A spray tank of 100 litres stands on the thin aluminium deck of an aircraft. Three equal supports go between them, across the tank.

- Tank: polyethylene, 330 mm wide, with its lower edges rounded to 20 mm. Its outlet coupling sets the flat bottom 15 mm above the deck.
- Two supports stand over frame beams. There, domed rivet heads, 9.5 mm across and 2 mm high, rise from the deck 60 mm left and right of the tank's middle line, 12 mm ahead of the support's centre.
- The third stands near the tail, across a deck window 130 mm wide.
- In a hard landing the liquid presses down with 4,600 N in all.
- The supports must not chafe the tank, and must stand water and crop chemicals.

Make 36 a year, all to one drawing.

Rubber spreads the load and cannot wear through the polyethylene, and EPDM stands up to water, weather and crop chemicals diluted for spraying. Oils and the solvents in some concentrates swell it, so a spill of these must be rinsed off at once. A flat strip of 15 mm sheet fills the gap exactly, so a blank cut by water jet is the finished part; a laser would char rubber this thick.

It is 330 − 2 × 20 = 290 mm long, the full flat width of the tank's bottom, and 60 mm wide. Allowing for the relief holes and the deck window, the three bear on some 40,000 mm². The landing load then presses with about 0.1 MPa, which neither rubber nor tank notices.

Two 16 mm holes, 60 mm either side of the middle and 12 mm off centre, let the rivet heads through with 3 mm to spare all round. The pad therefore lies flat on the deck instead of rocking on the rivets.

At the tail the holes have no job, but one shape for all three places avoids a mix-up. The corners are rounded to 8 mm.

CAD program (CadQuery, mm):

```python
"""Tank pad."""

import cadquery as cq

BOX_RIVETS = {"Side rail": (-200, -100, 0, 100, 200), "Cross beam": (-183, -60, 60, 183), "Front horn": (50, 130, 210), "Rear horn": ()}
TANK_W = 330
TANK_EDGE = 20
TANK_PAD_T = 15
TANK_PAD_AFT = 12

pad = (
    cq.Workplane("XY")
    .rect(TANK_W - 2 * TANK_EDGE, 60)
    .extrude(TANK_PAD_T)
    .edges("|Z")
    .fillet(8)
    .faces(">Z")
    .workplane(origin=(0, 0, TANK_PAD_T))
    .pushPoints([(x, -TANK_PAD_AFT) for x in BOX_RIVETS["Cross beam"][1:3]])
    .hole(16)
)

result = pad
```
